If a loaded robot drives the end of its front bumper against a post, its wheels push with up to 900 N, and leverage puts about 1,560 N on the nearer of the bumper's two arms. The datum is the centre of the front face of an aluminium foot plate, 52 mm wide and 42 mm high, screwed to the body. The arm must carry a square 6061 tube of 19 mm, lying crosswise, with its back 95.7 mm ahead and its centre 104 mm above. The body's nose hangs over this space; its underside rises from 85 mm up at the wall to 119 mm up, 80 mm ahead. The arm joins both neighbours permanently. It works outdoors, and 400 are made a year.

The tube sits ahead of the foot and above it by about the same distance, so the arm runs up at roughly 45 degrees, under the nose. It is laser-cut from 19 mm 6061 plate, which matches the tube's size and alloy and welds to it. A bent or built-up arm would need more work for the same job.

The bending stress is greatest just above the foot. There the arm is 25.4 mm deep and the push acts 95 mm higher: 1,560 × 95 = 148 N m over 2,042 mm³ gives 73 MPa. Welding softens 6061 to a yield of about 100 MPa, so there is a margin of about 1.4.

At the foot the arm is 36 mm high, which gives a long weld on the 42 mm plate. At the top a step fits the tube: 13 mm of seat under it and 12.5 mm against its back, so welds hold it in two directions.

CAD program (CadQuery, mm):

```python
"""Bumper strut. Ahead is -y and up is +z; the centre of the foot plate's front face lies at (0, -371.35, 132)."""

import cadquery as cq

PLATE_6 = 6.35
FRONT = -365
BAR = 19.05
BAR_Y = -467
BAR_Z = 236
FOOT_Z = 132

wall, seat = FRONT - PLATE_6, BAR_Z - BAR / 2

result = (
    cq.Workplane("YZ")
    .polyline([
        (wall, FOOT_Z - 18), (wall, FOOT_Z + 18), (BAR_Y + 4, BAR_Z + 3), (BAR_Y, BAR_Z + 3),
        (BAR_Y, seat), (BAR_Y - 13, seat), (BAR_Y - 13, seat - 3),
    ])
    .close()
    .extrude(BAR / 2, both=True)
)
```
